One phase of a 600 V fuse block needs an insulating body. Three identical ones join side by side, 67 mm apart, without loose parts. Datum: x from the pole's middle, y from mid-length, z from the panel (mm).

- Panel screws: M8 at x ±17.5, y ±16.
- Two live terminals, 32 long, centred at y ±56.5, rest at z 28 over x 9 to 28. Each has a keel at x 19: 10 wide, 26 long, 12 deep, narrowing 2° a side. Two M5×12 screws enter it from behind, 16 apart; their heads (11.8 × 2.75) are potted.
- Two live screw heads per terminal, 11 wide, at x 0.5, 16 apart, reach down to z 23.6.
- Fuse body 41.4 × 76, axis at x −5.4, z 53.8, gripped by hand.
- Cables enter the terminals from the ends, the largest (250 kcmil) at x 11.5, z 44.
- 42 N·m about z on a terminal.
- Phases: 25.4 through air, 50.8 over surfaces.
- Padlock shackle 6.35.
- −40 to 120 °C; 60,000 a year.

The body must insulate, resist flame and take wrench torque, at 60,000 a year: injection-moulded PBT-GF30 V0, drawn square to the panel. The side walls taper from 3 mm at the seats to about 2 mm at 75 mm height, from 0.6° of draft on each face. They are cut down at mid-length for fingers.

Each raised seat has a keel pocket 10.2 mm wide. The 0.2 mm of play keeps a large keel from splitting it; 42 N·m then loads the flanks with about 1.7 kN at each end. Beside it a closed hollow, 5 mm deep over 1.8 mm of plastic, takes the other live heads. Behind the keel a well 7 mm deep holds the potting.

Tapered dovetails on one side fit pockets on the other, with 0.2 mm a flank along y, which is 0.15 mm square to the flank. A 0.9 mm snap arm locks them at 1.0% strain. The back is cored and ribbed to keep sections thin. A slot 7.5 × 11 mm in a raised eye takes the shackle and needs the mould's only slide.

The part in build123d (millimetres):

```python
"""Pole base."""

from math import radians, tan
from build123d import *

PITCH = 67
LENGTH = 172
DRAFT, PLAY, BURY = 0.6, 0.2, 1  # BURY: how far a feature reaches into the wall that carries it
OUTER, INNER = 33.4, 29.8  # wall faces from the pole's middle, at the panel
WALL_H, END_H, BEVEL_H = 75, 70.5, 21
SHOULDER, CUT_TOP, CUT_FOOT = 67, 20, 12  # corners of the wall, from mid-length
WALL_R, EDGE_R, ROOT_R = 2, 0.5, 0.8
FLOOR_H, SEAT_H = 15, 28
RAMP_FOOT, RAMP_TOP, DECK_END = 35.5, 40, 78.5
EYE_Y, EYE_W, EYE_NECK, EYE_H, EYE_FOOT, EYE_SWEEP = 51, 13.5, 84, 97, 39.5, 22
EYE_SLOT_L, EYE_SLOT_W, EYE_SLOT_Z = 11, 7.5, 88.5  # takes a 1/4 in padlock shackle
EYE_RIB_W = 15  # broad rib that thickens the eye and runs down the inside of its wall
RIB_W, RIB_H, LEFT_RIB_Y, RIGHT_RIB_Y = 1.7, 1.1, 47, 42
LIP_X, LIP_W, LIP_H, LIP_T = 13.5, 17, 5, 2  # low enough for the insulation of 250 kcmil
STOP_PITCH, STOP_W, STOP_H = 13, 2, 4
MOUNT_X, MOUNT_Y, MOUNT_SLOT = 17.5, 16, 8  # 35 x 32 pattern for M8 or 5/16 in panel screws
MOUNT_D, RECESS_D, RECESS_Z, RECESS_DRAFT = 9, 19, 6, 3
EJECTOR_X, EJECTOR_D, EJECTOR_DEPTH = -22, 9.5, 0.15
DOVE_Y, DOVE_H, DOVE_DEPTH, DOVE_FOOT, DOVE_TOP = 54.5, 25, 2.6, 11, 7.5
DOVE_ANGLE, DOVE_CORE = 40, 4  # flanks and coring of the dovetails
NOTCH_W, RIDGE_DEPTH, RIDGE_H = 13.5, 1.5, 2.5
ARM_W, ARM_T, ARM_H, ARM_R, ARM_SLIT, CATCH_PLAY = 12, 0.9, 13.8, 0.7, 1.8, 0.3  # snap arm, rounded at its root
BARB, BARB_W, BARB_H, BARB_LAND, BARB_ANGLE = 0.8, 6.5, 3, 0.5, 27  # its barb and lead-in
SKIN, SEAT_T, BOSS_T, SLEEVE_T, GATE_D = 2.5, 3, 1.8, 2.8, 4  # cored back
WEB, WEB_X, WEB_Y = 1.2, 11.5, 32  # its webs
NEST_W, NEST_DEPTH = 12, 5  # closed hollow in each seat, clear of the clip screws' heads
SEAL_W, SEAL_H, SEAL_R, SEAL_RIM = 12.6, 6, 2, 1  # compound that fills the well over the live fixing screws, as UL 98 asks
TERMINAL_Y, TERMINAL_L, TERMINAL_PLAY = 56.5, 32, 0.5
KEEL_X, KEEL_W, KEEL_L, KEEL_H, KEEL_R = 19, 10, 26, 12, 1  # passes the wrench's torque to a pocket in the seat
KEEL_TAPER, KEEL_PLAY = 2, 0.2  # the pocket is this much wider than the keel, which as extruded must not wedge it apart
FIX_SPACING = 16
FIX_HOLE = 5.5
CLIP_X = 0.5
SLOPE = tan(radians(DRAFT))
WALL_TIP = LENGTH / 2 - (END_H - BEVEL_H) * SLOPE
SEAL_Z = -KEEL_H - SEAT_T
CLIP_AT, FIX_AT = [[(x, -FIX_SPACING / 2), (x, FIX_SPACING / 2)] for x in (CLIP_X, KEEL_X)]
ENDS = (1, -1)
ABOVE = (Align.CENTER, Align.CENTER, Align.MIN)


def mirrored(half):
    """A closed outline from its half at positive u."""
    return [*half, *[(-u, v) for u, v in reversed(half)]]


def wall_outline(side):
    """A wall seen from the side, cut down for the fingers at mid-length; the left one (side -1) carries the padlock eye."""
    half = [(DECK_END, 0), (LENGTH / 2, BEVEL_H), (WALL_TIP, END_H), (DECK_END, END_H), (SHOULDER, WALL_H), (CUT_TOP, WALL_H), (CUT_FOOT, FLOOR_H)]
    with BuildSketch() as outline:
        Polygon(*mirrored(half), align=None)
        fillet([v for v in outline.vertices() if v.Y > BEVEL_H and not SHOULDER <= abs(v.X) <= DECK_END], WALL_R)
        if side < 0:
            crown, low, high = EYE_H - EYE_W / 2, EYE_Y - EYE_W / 2, EYE_Y + EYE_W / 2
            lean = (crown - EYE_NECK) * SLOPE
            with BuildLine():
                RadiusArc((SHOULDER, WALL_H), (high + lean, EYE_NECK), EYE_SWEEP)
                Line((high + lean, EYE_NECK), (high, crown))
                ThreePointArc((high, crown), (EYE_Y, EYE_H), (low, crown))
                Polyline((low, crown), (low - lean, EYE_NECK), (EYE_FOOT, WALL_H), (SHOULDER, WALL_H))
            make_face()
    return Plane.YZ * outline.sketch


def make_wall(side):
    """A phase barrier with upright ribs on its inner face."""
    with BuildPart() as wall:
        with BuildSketch(Plane.XZ):
            Polygon(*[(side * x, z) for x, z in [(INNER, 0), (OUTER, 0), (OUTER - EYE_H * SLOPE, EYE_H), (INNER + EYE_H * SLOPE, EYE_H)]], align=None)
        extrude(amount=LENGTH / 2, both=True)
        extrude(wall_outline(side), OUTER, both=True, mode=Mode.INTERSECT)
        fillet([e for face in wall.faces().sort_by(SortBy.AREA)[-2:] for e in face.edges() if e.center().Z > BEVEL_H], EDGE_R)
        ribs = [(e * y, RIB_W, z, WALL_H) for e in ENDS
                for y, z in ((LEFT_RIB_Y if side < 0 else RIGHT_RIB_Y, FLOOR_H), (DECK_END, 0), (WALL_TIP - RIB_W / 4, BEVEL_H))]
        if side < 0:
            ribs[0] = (EYE_Y, EYE_RIB_W, FLOOR_H, EYE_H + BURY)  # the eye's rib takes the place of a narrow one
        for y, width, z, top in ribs:
            front, back = INNER + z * SLOPE - RIB_H, OUTER - BURY - z * SLOPE
            with BuildSketch(Plane.XY.offset(z)):
                with Locations((side * (front + back) / 2, y)):
                    Rectangle(back - front, width + 2 * (top - z) * SLOPE)
            extrude(amount=top - z, taper=DRAFT)
        extrude(wall_outline(side), OUTER, both=True, mode=Mode.INTERSECT)
    return wall.part


def make_eye_pin():
    """The slot of the padlock eye, formed by a side core."""
    with BuildPart() as pin:
        with BuildSketch(Plane.YZ.offset(-OUTER)):
            with Locations((EYE_Y, EYE_SLOT_Z)):
                SlotOverall(EYE_SLOT_L, EYE_SLOT_W, rotation=90)
        extrude(amount=OUTER - INNER + RIB_H)
    return pin.part


def make_dovetail(play):
    """A tapered dovetail on the joint plane x = 0, smaller by play in depth and at each flank (along y), and by twice that in height."""
    flank = tan(radians(DOVE_ANGLE))
    with BuildPart() as dovetail:
        for z, neck in ((0, DOVE_FOOT), (DOVE_H - 2 * play, DOVE_TOP)):
            depth, half = DOVE_DEPTH - z * SLOPE - play, neck / 2 - play
            with BuildSketch(Plane.XY.offset(z)):
                Polygon((-BURY, BURY * flank - half), (depth, -half - depth * flank), (depth, half + depth * flank), (-BURY, half - BURY * flank), align=None)
        loft(ruled=True)
    return dovetail.part


def make_mount_holes(boss=0, sleeve=0):
    """Two round and two slotted openings with their recesses; with walls given, the bosses round them."""
    steps = ((RECESS_D + 2 * boss, FLOOR_H - RECESS_Z + sleeve, RECESS_DRAFT), (MOUNT_D + 2 * sleeve, FLOOR_H, DRAFT))
    with BuildPart() as holes:
        for e in ENDS:
            for x, slot in ((-MOUNT_X, 0), (MOUNT_X - MOUNT_SLOT / 2, MOUNT_SLOT)):
                for d, depth, angle in steps:
                    mouth = d + 2 * depth * tan(radians(angle))
                    with BuildSketch(Plane.XY.offset(FLOOR_H).reverse()):
                        with Locations((e * x, -e * MOUNT_Y)):
                            SlotOverall(mouth + slot, mouth) if slot else Circle(mouth / 2)
                    extrude(amount=depth, taper=angle)
    return holes.part


def make_keel_pockets():
    """The tapered pocket in each seat for a terminal's keel."""
    with BuildPart() as pockets:
        with BuildSketch(Plane.XY.offset(SEAT_H).reverse()):
            with Locations(*[(KEEL_X, e * TERMINAL_Y) for e in ENDS]):
                RectangleRounded(KEEL_W + KEEL_PLAY, KEEL_L + 2 * (KEEL_R + TERMINAL_PLAY), KEEL_R + TERMINAL_PLAY)
        extrude(amount=KEEL_H, taper=KEEL_TAPER)
        fillet(pockets.edges().group_by(Axis.Z)[0], ROOT_R)
    return pockets.part


def make_nests(wall=0):
    """The hollow in each seat under the clip screws; with a wall given, the boss round it."""
    with BuildPart() as nests:
        with BuildSketch(Plane.XY.offset(SEAT_H).reverse()):
            with Locations(*[(CLIP_X, e * TERMINAL_Y) for e in ENDS]):
                SlotCenterToCenter(FIX_SPACING, NEST_W + 2 * wall, rotation=90)
        extrude(amount=NEST_DEPTH + wall, taper=DRAFT)
    return nests.part


def make_seal_well(depth):
    """The well behind a keel's pocket, in which the fixing screws' heads lie; z from the seat."""
    with BuildPart() as well:
        with BuildSketch(Plane.XY.offset(SEAL_Z).reverse()):
            with Locations((KEEL_X, 0)):
                RectangleRounded(SEAL_W, FIX_SPACING + SEAL_W, SEAL_R)
        extrude(amount=depth, taper=-DRAFT)
    return well.part


def make_arm_relief():
    """The room behind and beside the snap arm."""
    with BuildPart() as relief:
        with BuildSketch():
            with Locations((OUTER, 0)):
                Rectangle(2 * (SKIN + BURY), ARM_W + 2 * ARM_SLIT)
            with Locations((OUTER - ARM_T, 0)):
                Rectangle(2 * (SKIN + BURY), ARM_W, align=(Align.MIN, Align.CENTER), mode=Mode.SUBTRACT)
        extrude(amount=ARM_H, taper=DRAFT)
        fillet(relief.edges().group_by(Axis.Z)[-1], ARM_R)
        with Locations((OUTER, 0)):
            Box(2 * SKIN, ARM_W + ARM_SLIT, RIDGE_H + CATCH_PLAY, align=ABOVE)
    return relief.part


def make_coring():
    """All that opens toward the panel: pockets between webs, the wells, the female dovetails and the room round the snap arm."""
    inside, pad, far = OUTER - SKIN, PITCH / 2 - DOVE_DEPTH - SKIN, DECK_END - SKIN
    ramp = (RAMP_TOP - RAMP_FOOT) / (SEAT_H - FLOOR_H)
    with BuildPart() as coring:
        with BuildSketch() as pockets:
            Rectangle(2 * inside, 2 * far)
            with Locations(*[(-inside, y) for y in (-DOVE_Y, 0, DOVE_Y)]):
                Rectangle(2 * (inside - pad), NOTCH_W + 2 * SKIN, mode=Mode.SUBTRACT)
            with Locations(*[(0, e * WEB_Y) for e in ENDS]):
                Rectangle(2 * inside, WEB, mode=Mode.SUBTRACT)
            with Locations(*[(x, e * (WEB_Y + far) / 2) for x in (-WEB_X, WEB_X) for e in ENDS]):
                Rectangle(WEB, far - WEB_Y, mode=Mode.SUBTRACT)
            fillet(pockets.vertices(), ROOT_R)
        extrude(amount=SEAT_H, taper=DRAFT)
        with BuildSketch(Plane.YZ) as underside:
            Polygon(*mirrored([(DECK_END, 0), (DECK_END, SEAT_H - SEAT_T), (RAMP_TOP + SKIN - SEAT_T * ramp, SEAT_H - SEAT_T),
                               (RAMP_FOOT + SKIN - SKIN * ramp, FLOOR_H - SKIN)]), align=None)
            fillet([v for v in underside.vertices() if abs(v.X) < far], WALL_R)
        extrude(amount=PITCH, both=True, mode=Mode.INTERSECT)
        add(make_mount_holes(BOSS_T, SLEEVE_T), mode=Mode.SUBTRACT)
        add(make_nests(BOSS_T), mode=Mode.SUBTRACT)
        with BuildSketch(Plane.XY.offset(SEAT_H).reverse()):
            with Locations(*[(KEEL_X, e * TERMINAL_Y) for e in ENDS]):
                RectangleRounded(KEEL_W + 2 * SEAT_T, KEEL_L + 2 * (KEEL_R + SEAT_T), SEAT_T)
        extrude(amount=SEAL_H + SEAL_RIM - SEAL_Z, taper=DRAFT, mode=Mode.SUBTRACT)
        with Locations(*[(0, e * TERMINAL_Y, SEAT_H) for e in ENDS]):
            add(make_seal_well(SEAL_H + SEAL_RIM))
        Cone(GATE_D / 2, GATE_D / 2 + FLOOR_H * SLOPE, FLOOR_H, align=ABOVE, mode=Mode.SUBTRACT)
        with Locations(*[(-PITCH / 2, e * DOVE_Y) for e in ENDS]):
            add(make_dovetail(0))
        with BuildSketch():
            with Locations(*[(inside, e * DOVE_Y) for e in ENDS]):
                Rectangle(DOVE_CORE, DOVE_CORE)
        extrude(amount=DOVE_H - SKIN, taper=DRAFT)
        add(make_arm_relief())
    return coring.part


seat_end = DECK_END - SEAT_H * SLOPE
stop_y = TERMINAL_Y + TERMINAL_L / 2 + TERMINAL_PLAY
with BuildPart() as base:
    # Floor with a raised seat at each end, between two walls
    with BuildSketch(Plane.YZ) as deck:
        Polygon(*mirrored([(DECK_END, 0), (seat_end, SEAT_H), (RAMP_TOP, SEAT_H), (RAMP_FOOT, FLOOR_H)]), align=None)
        fillet([v for v in deck.vertices() if abs(v.X) < TERMINAL_Y], ROOT_R)
    extrude(amount=(INNER + OUTER) / 2, both=True)
    for side in ENDS:
        add(make_wall(side))
    add(make_eye_pin(), mode=Mode.SUBTRACT)

    # Lip, end stops, nest and keel pocket for each terminal
    for e in ENDS:
        with BuildSketch(Plane.XY.offset(SEAT_H)):
            with Locations((LIP_X, e * (seat_end - LIP_T / 2))):
                Rectangle(LIP_W, LIP_T)
        extrude(amount=LIP_H, taper=DRAFT)
        fillet(base.edges(Select.LAST).group_by(Axis.Z)[-1], EDGE_R)
        with BuildSketch(Plane.XY.offset(SEAT_H)):
            with Locations((LIP_X, e * (stop_y + seat_end - LIP_T / 2) / 2)):
                with GridLocations(STOP_PITCH, 0, 2, 1):
                    Rectangle(STOP_W, seat_end - LIP_T / 2 - stop_y)
        extrude(amount=STOP_H, taper=DRAFT)
    add(make_nests(), mode=Mode.SUBTRACT)
    add(make_keel_pockets(), mode=Mode.SUBTRACT)
    fillet(base.edges(Select.LAST).group_by(Axis.Z)[-1], ROOT_R)

    # Right side: male dovetails and the snap arm's barb
    with Locations(*[(PITCH / 2, e * DOVE_Y) for e in ENDS]):
        add(make_dovetail(PLAY))
    reach, catch, lead = PITCH / 2 + RIDGE_DEPTH + BARB, RIDGE_H + CATCH_PLAY, (BARB_H - BARB_LAND) * tan(radians(BARB_ANGLE))
    with BuildSketch(Plane.XZ):
        Polygon((OUTER - BURY, catch), (reach, catch), (reach, catch + BARB_LAND), (reach - lead, catch + BARB_H), (OUTER - BURY, catch + BARB_H), align=None)
    extrude(amount=BARB_W / 2, both=True)

    # Left side: the notch, with the ridge that the neighbour's barb snaps behind
    for z, depth in ((0, RIDGE_DEPTH), (RIDGE_H, DOVE_DEPTH + PLAY)):
        with BuildSketch(Plane.XY.offset(FLOOR_H).reverse()):
            with Locations((-PITCH / 2, 0)):
                Rectangle(2 * (depth + (FLOOR_H - z) * SLOPE), NOTCH_W)
        extrude(amount=FLOOR_H - z, taper=DRAFT, mode=Mode.SUBTRACT)

    # Cored back, mounting openings, holes for the fixing screws and an ejector's mark
    add(make_coring(), mode=Mode.SUBTRACT)
    add(make_mount_holes(), mode=Mode.SUBTRACT)
    fillet(base.edges(Select.LAST).group_by(Axis.Z)[-1], EDGE_R)
    with Locations(*[(x, e * TERMINAL_Y + y, SEAT_H - KEEL_H) for e in ENDS for x, y in FIX_AT]):
        Hole(FIX_HOLE / 2, SEAT_T)
    with Locations((EJECTOR_X, 0, FLOOR_H)):
        Hole(EJECTOR_D / 2, EJECTOR_DEPTH)

result = base.part
```
